- Covers a service opening in the rear wall of an aluminium beam. Behind it lie a motor or belt-tightening screws.
- Opening: 76 × 64 mm, corner radius 5.
- Four M3 threads round it, 78 × 76 mm apart, in a wall 3 mm thick. The 78 runs along the opening's long side.
- The wall's flat face is 120 mm high, with the opening in its middle.
- It must keep out fingers and dropped screws, and take a 50 N push of a thumb.
- Taken off for service only; its edges are handled.
- Dry assembly hall, visible from behind.
- Three a machine, 180 a year.

This is a lid, and a flat one is enough: 1.5 mm DC01 sheet, laser-cut, tumbled to take the edge off, and painted.

The screws stand at 78 × 76 mm, and I leave 6 mm from each to the edge. That gives 90 × 88 mm with 3 mm corners. It overlaps the opening by 7 mm at the sides and 12 mm above and below, so no gap shows even with the play in the 3.4 mm holes.

For the thumb I treat the lid as a strip 88 mm wide across the 76 mm opening. Under 50 N it bends about 0.1 mm, so it needs no folded rim.

The thin sheet also suits short screws: an M3 × 5 passes the lid and still uses the wall's full 3 mm of thread, standing only 0.5 mm out behind.

CAD program (CadQuery, mm):

```python
"""Motor hatch."""

import cadquery as cq

SHELL_T = 1.5
HATCH_SCREWS = (78, 76)
CLEAR = {3: 3.4, 4: 4.5, 5: 5.5, 6: 6.6, 8: 9}

hatch = (
    cq.Workplane("XY")
    .rect(HATCH_SCREWS[0] + 2 * 6, HATCH_SCREWS[1] + 2 * 6)
    .extrude(SHELL_T)
    .edges("|Z")
    .fillet(3)
)
holes = (
    cq.Workplane("XY")
    .rarray(*HATCH_SCREWS, 2, 2)
    .circle(CLEAR[3] / 2)
    .extrude(SHELL_T)
)

result = hatch.cut(holes)
```
